This part holds the lift motor of a small robot arm on the outside of its mast, and stops the arm at the bottom of its travel. Dimensions are from the gearbox's axis, forward and up.

- Motor: 37 mm gearbox, six M3 threads on a 31 mm circle with one straight up, and a 12 mm boss 7 mm to the rear.
- It should also take our 25 mm gearmotor, with a central boss just under 7 mm and two M3 threads 17 mm apart, one above the other.
- Mast: M4 screws 21.5 mm forward, at 7.9 mm up and 12.1 mm down. They run in a vertical threaded slot, along which the part slides to tension the belt.
- Arm link: 8 mm square, with a 4.1 mm slot along the middle of its underside, pivoting 29.5 mm forward and 22.9 mm up. Its inner face swings 3.9 mm outside the mast's face. Stop it 36.3° below level.

The stop takes about 250 N some 20 mm from the pivot. The belt pulls up to 140 N, 56° above forward. 2,000 a year.

The link swings only 3.9 mm off the mast, so whatever lies between them must be thin. A 3 mm sheet leaves 0.9 mm. I choose 5052-H32, which bends without cracking at an inside radius of 3 mm.

The stop is a tab bent outward from the same sheet, so it costs one bend and no extra part. It lies along the link's underside at the stopping angle, 15 to 25 mm from the pivot, and reaches 10.5 mm out, past the link's outer face. The link's slot leaves two walls to land on, and the inner one lies over the bend, so I count on the outer one alone. With 250 N acting 9.4 mm from the sheet's middle, the 10 × 3 mm root sees 2,350 / 15 = 157 MPa, and the straight push adds 250 / 30 = 8. That 165 MPa is below the usual yield of about 190, but above the 160 that 5052-H32 is guaranteed to have, so a tab as drawn may stay bent. It must be 13 mm wide, ending 28 mm from the pivot (STOP_TO = 28): 2,350 / 19.5 + 250 / 39 = 127 MPa.

The laser cuts the outline and all the holes, so the pattern for the second motor adds almost nothing. Its 7 mm eye runs into the 12.4 mm boss hole. The mast holes are plain 4.2 mm rounds, because the slot in the mast gives the adjustment. The upper and lower motor holes are countersunk. Tumbling and anodising finish it.

The part in build123d (millimetres):

```python
"""Motor bracket, lying flat: x is forward, y up and z toward the mast, from the gearbox's axis on the motor's face.
MOTOR_X, PIVOT_X, the heights in _Z and BRACKET_SCREWS are from the middle of the mast's foot."""

from math import acos, asin, atan2, cos, degrees, pi, radians, sin
from build123d import *

LIFT_RANGE = (-33, 80)  # at the lower end the arm link lands on the tab
GRID = 8
BEAM_T = 8
LINK_SPAN = 160
PLATE_HOLE = 4.2
PIVOT_X, UPPER_Z, LOWER_Z = 8, 96, 64
WRIST_SPAN = 5 * GRID
MXL = 2.032
LARGE_TEETH, SMALL_TEETH, BELT_TEETH = 90, 18, 123
LARGE_R, SMALL_R = LARGE_TEETH * MXL / (2 * pi), SMALL_TEETH * MXL / (2 * pi)
BOLT_CIRCLE = 31
BOSS_D = 12
BOSS_OFFSET = 7
MOTOR_X = -21.5
BRACKET_T, BRACKET_R, BRACKET_SHOULDER, BRACKET_TAIL, BRACKET_CORNER = 3, 21, 14, (27, -17), 3
BRACKET_SCREWS = (29, 49)  # heights of two screws in the mast's threaded slot, along which the bracket slides to tension the belt
BRACKET_HOLE = 3.2
BRACKET_SINK = 5.6
BRACKET_EYE = 7
BRACKET_SPARE = 8.5
STOP_FROM, STOP_TO, STOP_REACH, STOP_BEND, STOP_RELIEF, STOP_HEEL = 15, 25, 10.5, 3, 0.5, 4  # tab under the arm link, measured from its pivot; it keeps the arm's twin link, on the mast's other side, off an electric plug there


def polar(r, angle):
    return Vector(r * cos(radians(angle)), r * sin(radians(angle)))


def four_bar(lift):
    """Angle of the lower links and pitch of the wrist at that lift."""
    reach = Vector(0, UPPER_Z - LOWER_Z) + polar(LINK_SPAN, lift)
    lower = degrees(atan2(reach.Y, reach.X) - acos((reach.length**2 + LINK_SPAN**2 - WRIST_SPAN**2) / (2 * reach.length * LINK_SPAN)))
    up = reach - polar(LINK_SPAN, lower)
    return lower, degrees(atan2(up.Y, up.X)) - 90


def belt_centres():
    """Centre distance at which the belt is taut."""
    centres = 2 * LARGE_R
    for _ in range(20):
        lean = asin((LARGE_R - SMALL_R) / centres)
        centres = (BELT_TEETH * MXL - pi * (LARGE_R + SMALL_R) - 2 * lean * (LARGE_R - SMALL_R)) / (2 * cos(lean))
    return centres


CENTRES = belt_centres()
BELT_WAY = 180 + degrees(acos((PIVOT_X - MOTOR_X + BOSS_OFFSET) / CENTRES))  # from the large pulley to the small
SMALL_AT = polar(CENTRES, BELT_WAY)
MOTOR_Z = UPPER_Z + SMALL_AT.Y
STOP = Pos(PIVOT_X - MOTOR_X, LOWER_Z - MOTOR_Z) * Rot(0, 0, four_bar(LIFT_RANGE[0])[0]) * Pos(0, -BEAM_T / 2 - BRACKET_T - STOP_BEND)  # on the bracket; the bend starts at its x axis


def on_stop(x, y):
    return (STOP * Pos(x, y)).position


def bracket_section(tab=0):
    """tab: how far the blank runs on past the start of the bend."""
    root = on_stop(STOP_FROM, -STOP_RELIEF)
    slope = root - on_stop(0, -STOP_RELIEF)
    shoulder = root + slope * ((BRACKET_R - root.Y) / slope.Y)
    with BuildSketch() as section:
        with BuildLine():
            FilletPolyline((0, BRACKET_R), shoulder, root, radius=BRACKET_CORNER)
            Polyline(root, on_stop(STOP_FROM, tab), on_stop(STOP_TO, tab))
            FilletPolyline(on_stop(STOP_TO, tab), on_stop(STOP_TO, -STOP_HEEL), BRACKET_TAIL, (BRACKET_SHOULDER, -BRACKET_R), (0, -BRACKET_R), radius=BRACKET_CORNER)
            ThreePointArc((0, -BRACKET_R), (-BRACKET_R, 0), (0, BRACKET_R))
        make_face()
        with Locations((-BOSS_OFFSET, 0)):
            Circle(BOSS_D / 2 + 0.2, mode=Mode.SUBTRACT)
        Circle(BRACKET_EYE / 2, mode=Mode.SUBTRACT)
        with PolarLocations(BOLT_CIRCLE / 2, 6, 30), Locations((0, 0)):
            Circle(BRACKET_HOLE / 2, mode=Mode.SUBTRACT)
        with GridLocations(0, 2 * BRACKET_SPARE, 1, 2):  # for the 25 mm gearmotor
            Circle(BRACKET_HOLE / 2, mode=Mode.SUBTRACT)
        with Locations(*[(-MOTOR_X, z - MOTOR_Z) for z in BRACKET_SCREWS]):
            Circle(PLATE_HOLE / 2, mode=Mode.SUBTRACT)
    return section.sketch


with BuildPart() as part:
    extrude(bracket_section(), amount=BRACKET_T, dir=(0, 0, 1))
    with BuildSketch(Plane(STOP * Plane.YZ.offset(STOP_FROM).location)):  # the stop tab
        with Locations((0, -STOP_BEND)):
            Circle(STOP_BEND + BRACKET_T)
            Circle(STOP_BEND, mode=Mode.SUBTRACT)
            Rectangle(STOP_REACH, STOP_REACH, align=Align.MIN, mode=Mode.INTERSECT)
        with Locations((STOP_BEND, -STOP_REACH)):
            Rectangle(BRACKET_T, STOP_REACH - STOP_BEND, align=Align.MIN)
    extrude(amount=STOP_TO - STOP_FROM)
    with Locations((0, BOLT_CIRCLE / 2, BRACKET_T), (0, -BOLT_CIRCLE / 2, BRACKET_T)):
        CounterSinkHole(BRACKET_HOLE / 2, BRACKET_SINK / 2, counter_sink_angle=90)

result = part.part
```
